A robot arm bolts down onto this plate, which crowns a mild-steel pipe standing in a bench.

Datum: centre of the top face; angles from the arm's supply cable.

- Above sits the arm's foot, Ø190. Four M8 × 25 bolts at 45°, 135°, 225° and 315° on an 85 mm radius enter by 16.5 mm, and must not come out below.
- Two Ø8 × 20 dowels at 90° and 270° on the same radius sit 12 mm deep and stay in the plate.
- Below, concentric, comes the pipe, Ø88.9 with a 5 mm wall. Four 10 mm steel gussets, at 78°, 168°, 258° and 348°, brace it out to 94.5 mm radius.

The worst case is 500 N·m, tilting or twisting, with 380 N of weight. The foot needs a flat seat. Indoors, with splashes. 3,000 a year.

The pipe and gussets are mild steel, so the plate is S235 too and is welded to them. It is a laser-cut disc.

Thickness follows from the bolts: 19 mm takes their 16.5 mm and hides the ends. That is two diameters of thread. Tilting about a diagonal loads one bolt with 500 / (2 × 0.085) = 2.9 kN, which is light for an M8.

At Ø196 the plate stands 3 mm out round the foot and leaves 9 mm of metal outside the threads.

The four threads run right through. The dowel holes are blind and reamed to 7.98 mm, so the dowels press in and stay when the arm is lifted off.

Welding pulls a plate out of flat. It is therefore cut thicker, then faced, tapped and reamed after welding, and powder coated last, with all six holes plugged and the foot's Ø190 seat masked: a coat there would spoil the dowels' fit and creep under the bolts. The bare seat is oiled. Both rims are broken by 0.5 mm, since a coat draws thin over a sharp edge.

CAD program (CadQuery, mm):

```python
"""Stand plate. z = 0 is its underside; the brief's datum, the centre of the top face, lies at z = 19."""

import cadquery as cq

BASE_BOLTS = 85
BASE_ANGLES = (45, 135, 225, 315)
BASE_DOWELS = (90, 270)
BASE_DOWEL = (8, 20, 12)
STAND_PLATE = (196, 19)
STAND_EDGE = 0.5  # break on both rims of the plate


def reamed_hole(d, depth):
    """A reamed hole down from the top face, with its drilled end 1 mm deeper than the reamed length."""
    drill = round(d - 0.2, 1)
    top = STAND_PLATE[1]
    return (
        cq.Workplane("XZ")
        .polyline([
            (0, top + 0.5),
            (d / 2, top + 0.5),
            (d / 2, top - depth + 1),
            (drill / 2, top - depth + 1),
            (drill / 2, top - depth),
            (0, top - depth - 0.3 * drill),
        ])
        .close()
        .revolve(360, (0, 0, 0), (0, 1, 0))
    )


plate = (
    cq.Workplane("XY")
    .circle(STAND_PLATE[0] / 2)
    .extrude(STAND_PLATE[1])
    .edges("%CIRCLE")
    .chamfer(STAND_EDGE)
)

# M8 threads, right through the plate
plate = (
    plate.faces(">Z")
    .workplane(origin=(0, 0, STAND_PLATE[1]))
    .polarArray(BASE_BOLTS, BASE_ANGLES[0], 360, len(BASE_ANGLES))
    .hole(8)
)

dowel_hole = reamed_hole(BASE_DOWEL[0] - 0.02, BASE_DOWEL[2] + 1).translate((BASE_BOLTS, 0, 0))
for angle in BASE_DOWELS:
    plate = plate.cut(dowel_hole.rotate((0, 0, 0), (0, 0, 1), angle))

result = plate
```
